The tip of a laser cutting head: it guides gas and light onto the sheet, and serves as the electrode that senses the gap.

- Datum: the tip; heights run up from it.
- Above: a ceramic holder, flat at 39 mm, with an M14 x 1 thread 9 mm deep and a contact pin. The holder's neck is 21 mm across.
- Light: a cone that narrows 1 mm in every 8 mm and comes to a point 1.7 mm below the tip. The collimator can shift this point by 10 mm up or down.
- Gas: nitrogen at up to 20 bar, leaving through a 1.5 mm mouth.
- The sheet is 1 mm below. The head tilts close to steep panel walls, so the tip should be slim.
- Heat and spatter from a 2 kW cut. Changed by hand as a wearing part.
- One in each machine, 20 a year, plus spares.

The nozzle has to carry current and heat, and stay narrow near the work. Copper does both well, and spatter sticks to it less than to steel.

- **Outside:** 5 mm across at the tip, widening over 27 mm to 18 mm, then a 20 mm collar to grip. The slim cone lets the head lean near a wall.
- **Bore:** stepped, 9, 5, 3.5 and 1.5 mm, all drilled from the top. Ordinary drills do for all but the last: the tip lies 47 mm down and the usual 1.5 mm drill is 40 mm long, so that one must be of the long series. Only the last 2 mm or so is 1.5 mm wide, so the small drill cuts a short hole. With the focus 1.7 mm below the tip, each step stays outside the light: 24 mm up, where the bore narrows to 5 mm, the cone is 3.2 mm wide. With the focus shifted down by the full 10 mm it does not: where the 1.5 mm hole begins, 2.1 mm up, the light is (2.1 + 11.7) / 8 = 1.7 mm wide and burns the copper. A shorter hole is no cure, for at the tip itself the light is still 11.7 / 8 = 1.46 mm wide. So the control's designer is asked to stop the downward shift at 5 mm while this nozzle is fitted: the light is then (2.1 + 6.7) / 8 = 1.1 mm wide where the hole begins, and clears it by 0.2 mm all round. A deeper focus needs a nozzle with a 2 mm mouth.
- **Thread:** M14 x 1 above an undercut, so that the collar seats flat on the ceramic. Gas over the thread's area pushes 2 N/mm² x 154 mm² = 308 N, little for this thread.
- **Process:** turned, drilled and threaded from bar, with everything on one axis.

The part in FreeCAD (millimetres):

```python
"""Nozzle."""

import math
import FreeCAD as App
import Part
from FreeCAD import Vector

TIP = -305
HOLDER_Z = (-235, -250)
NOZZLE_BORES = [(9, 24), (5, 8), (3.5, 2.5), (1.5, 0)]  # drill, and where it ends over the tip; they clear the light with its focus shifted down by 5 at most
INSULATOR = (27, 6, 21, 16)
NOZZLE_THREAD = (14, 1)


def polygon(points):
    corners = [Vector(x, 0, z) for x, z in points]
    return Part.Face(Part.makePolygon(corners + corners[:1]))


long, point = HOLDER_Z[1] - INSULATOR[3] - TIP, math.tan(math.radians(20))
skin = [(2.5, 0), (9, long - 12), (10, long - 8), (10, long), (5.9, long), (5.9, long + 2), (NOZZLE_THREAD[0] / 2, long + 2), (NOZZLE_THREAD[0] / 2, long + 7.3), (NOZZLE_THREAD[0] / 2 - 0.7, long + 8)]
radii = [d / 2 for d, _ in NOZZLE_BORES]
bores = [p for (d, z), small in zip(NOZZLE_BORES[:-1], radii[1:]) for p in ((d / 2, z), (small, z - (d / 2 - small) * point))]
nozzle = polygon(skin + [(radii[0], long + 8)] + bores + [(radii[-1], 0)]).revolve(Vector(0, 0, 0), Vector(0, 0, 1), 360)

result = nozzle
Part.show(result)
```
